In a crossed roller guide, a thin metal cage runs between a fixed and a moving rail. This piece sits on the fixed rail and limits how far the cage's edge can lift.

Datum: the axis of a rail screw hole at the rail's top, z = 0; x along the rail, y toward its back.

- Fixed rail: face at y = -4.8, back at y = 3.5, edges chamfered 0.5 mm.
- A peg of 5.4 mm diameter stands in the hole, up to z = 0.8.
- Cage: y = -5 to -6, top at z = -1; it slides along x, with its end between x = -12.5 and 4.5 and the rest of it toward +x. It must run free and must take no harm from a touch.
- Moving rail: face at y = -6.2.
- A moving table passes at z = 1.1; in front of y = -5.9 it steps down to z = 0.
- Grease, room air. 800 a year.

Touching a moving cage must do no harm, so the keeper is polyurethane rubber, compression-moulded in one cavity under a flat lid.

It is a pad 0.8 mm thick with a 5.4 mm hole for the peg, and it clears the table by 0.3 mm. Along its front a lip 0.6 mm wide hangs 0.7 mm down over the rail's face. It covers 0.4 mm of the cage's edge and normally stands 0.3 mm above it, so the cage runs free but can't rise far. The lip's tip stays 0.8 mm from the moving rail and 0.5 mm from the table's step.

The cage's end runs as far as x = 4.5 mm, and this sets the length of the pad and lip. If they ended at x = 3.5 mm, the cage's end would run 1 mm out from under the lip, which then couldn't hold it down. If it rose more than 0.3 mm there, it would strike the end of the lip on its way back. The pad and lip therefore reach x = 5.5 mm, 1 mm past the cage's end at its furthest. The lip's corner is rounded, so it covers the full 0.4 mm of the cage's edge over half of that length.

The underside follows the rail's front chamfer, which seats the pad and thickens the root of the lip. The pad reaches back to the rail's rear edge, but the flat for bonding ends at y = 3 mm: the last 0.5 mm overhangs the rear chamfer. One rear corner is rounded to 3 mm and the others to 0.5 mm.

The part in build123d (millimetres):

```python
"""Right keeper. Round its hole; the lip hangs over the rail's face at -y."""

from build123d import *

OPEN = 62  # the cut for the rail runs out this far, well past the pad
RAIL_W = 8.3
RAIL_H = 8
RAIL_HOLE = 3.5
RAIL_CHAMFER = 0.5
KEEPER_T = 0.8
KEEPER_LIP_W, KEEPER_LIP_H = 0.6, 0.7
KEEPER_END = 5.5  # the cage's end runs to 4.5 and must stay under the lip
PEG_D = 5.4


def patch(x0, x1, y0, y1, radius=0):
    with BuildSketch() as plan:
        with Locations(((x0 + x1) / 2, (y0 + y1) / 2)):
            Rectangle(abs(x1 - x0), abs(y1 - y0))
        if radius:
            fillet(plan.vertices(), radius)
    return plan.sketch


face = RAIL_HOLE - RAIL_W
with BuildPart() as keeper:
    with BuildSketch(Plane.XY.offset(-KEEPER_LIP_H)) as plan:
        add(patch(face, KEEPER_END, face - KEEPER_LIP_W, RAIL_HOLE))
        fillet([v for v in plan.vertices() if v.X > 0 or v.Y < 0], 0.5)
        fillet(plan.vertices().sort_by_distance((face, RAIL_HOLE, 0))[0], 3)
        Circle(PEG_D / 2, mode=Mode.SUBTRACT)
    extrude(amount=KEEPER_LIP_H + KEEPER_T)
    with BuildSketch(Plane.YZ) as rail:
        add(patch(face, OPEN, -RAIL_H, 0))
        chamfer(rail.vertices(), RAIL_CHAMFER)
    extrude(amount=OPEN, both=True, mode=Mode.SUBTRACT)

result = keeper.part
```
